Behind its two driven wheels, a 490 g toy robot rests on a small third support that has to roll when it drives straight.

- The axis lies 5 mm above the floor and doesn't swivel, so the support is dragged sideways whenever the robot turns on the spot.
- It is fixed to a 2 mm steel pin, knurled in the middle, which turns in the base.
- The slot in the base is 4.4 mm wide and clears 11.4 mm across.
- It carries 0.5 N at rest, and at most the robot's whole 5 N if it rears back on a hard start.
- Hard floors and rugs, with household dust.
- 100,000 a year.

An axis 5 mm up means a roller 10 mm across. Since it can't swivel, it must slide sideways easily in every turn. That decides for acetal and against a rubber tyre, and the tread's edges are rounded by 1.2 mm so they don't dig into a rug.

It is 4 mm wide, with 0.2 mm to each side of the slot. The bore is 1.9 mm, a press fit on the knurled pin, with a lead-in at one end.

A ring-shaped groove from one side leaves a 1.5 mm web, so the moulding has no thick core that would sink. The mould parts round the middle of the tread. The gate is on the web's flat side, which runs close to the slot's wall, so it lies in a well 0.5 mm deep.

CAD program (CadQuery, mm):

```python
"""Roller."""

import math
import cadquery as cq

WALL = 1.5
DRAFT = 0.6
FIT = 0.1  # between pieces that lie against each other
GRIP = 0.1  # on the diameter of a seat in acetal for a knurled shaft
GATE_WELL, GATE_SUNK = 2, 0.5  # keeps a pin gate's vestige under a face that runs past another piece
PIN_D = 2
ROLLER_D = 10
ROLLER_WIDTH = 4
ROLLER_GATE = (2.7, 0)


def turned(points):
    """A profile of (radius, w) turned about the pull."""
    return cq.Workplane("XZ").polyline(points).close().revolve(360, (0, 0, 0), (0, 1, 0))


def taper(length):
    return abs(length) * math.tan(math.radians(DRAFT))


body = cq.Workplane("XY").circle(ROLLER_D / 2).extrude(ROLLER_WIDTH).edges("%CIRCLE").fillet(1.2)

groove = turned([(2.1, 0), (ROLLER_D / 2 - 1.4, 0), (ROLLER_D / 2 - 1.6, ROLLER_WIDTH - WALL), (2.3, ROLLER_WIDTH - WALL)])
bore = turned([(0, 0), (PIN_D / 2 + 0.2, 0), ((PIN_D - GRIP) / 2, 0.5), ((PIN_D - GRIP) / 2, ROLLER_WIDTH), (0, ROLLER_WIDTH)])

well_depth = GATE_SUNK + FIT
gate = cq.Workplane(
    obj=cq.Solid.makeCone(
        GATE_WELL / 2,
        GATE_WELL / 2 + taper(well_depth),
        well_depth,
        pnt=cq.Vector(*ROLLER_GATE, ROLLER_WIDTH - GATE_SUNK),
    )
)

result = body.cut(groove).cut(bore).cut(gate)
```
